- Keeps a drone's flight battery from leaving its tray lengthwise. One stands at each end, so 4,000 are needed a year.
- Heights are from the tray's top face, widths from the centreline; mm.
- Battery: 425 g, 46 wide, 38 high, its underside at height 1. In a 10 g landing it pushes with 42 N.
- Side frames: inner faces at ±34, each 2 thick, with upright slots 2.3 wide and 12.6 high, centred at height 10.
- Tray: 2 thick, with a slot 30.6 x 2.3 across the middle.
- A hose and leads cross above, from height 25.5.

With 42 N spread over the battery's width and support at the frames only, the bending moment is 472 N mm. A plate 24 mm high and 2 mm thick has a section modulus of 16 mm³, so it sees about 30 MPa. The foot in the tray relieves that further, because it holds the lower edge along 30 mm. The face grain must run from frame to frame: three-ply birch bears some 60 MPa along it, but only about 10 MPa across it, and a stop cut the other way could break.

Laser-cut plywood suits this and glues to its neighbours on three sides. Side tabs 12 mm high and the 30 mm foot each enter by 1.7 mm, so none comes through. Their corners are chamfered 0.8 mm for assembly.

At 24 mm the plate covers more than half of the battery's end and stays under the hose. The top corners are rounded to 5 mm, so that leads and fingers don't catch.

CAD program (build123d, mm):

```python
"""Battery stop. Closes an end of the tray, tabbed into that and into both side frames; its y is the height above the tray."""

from build123d import *

LEAD_IN = 0.4  # half of the chamfer where one piece enters another
BAY_HALF = 36
PLY = 2
PLY_PLAY = 0.3
FRAME_X = BAY_HALF - PLY
STOP_HEIGHT = 24
STOP_TAB = 12
STOP_FOOT = 30


def oblong(u0, u1, v0, v1):
    return [(u0, v0), (u1, v0), (u1, v1), (u0, v1)]


with BuildPart() as stop:
    with BuildSketch() as plan:
        Polygon(*oblong(-FRAME_X, FRAME_X, 0, STOP_HEIGHT), align=None)
        with Locations((0, STOP_HEIGHT / 2 - 2)):
            Rectangle(2 * (BAY_HALF - PLY_PLAY), STOP_TAB)
        Rectangle(STOP_FOOT, 2 * (PLY - PLY_PLAY))
        chamfer([corner for corner in plan.vertices() if abs(corner.X) > FRAME_X + 1 or corner.Y < -1], 2 * LEAD_IN)
        fillet(plan.vertices().group_by(Axis.Y)[-1], 5)
    extrude(amount=PLY)

result = stop.part
```
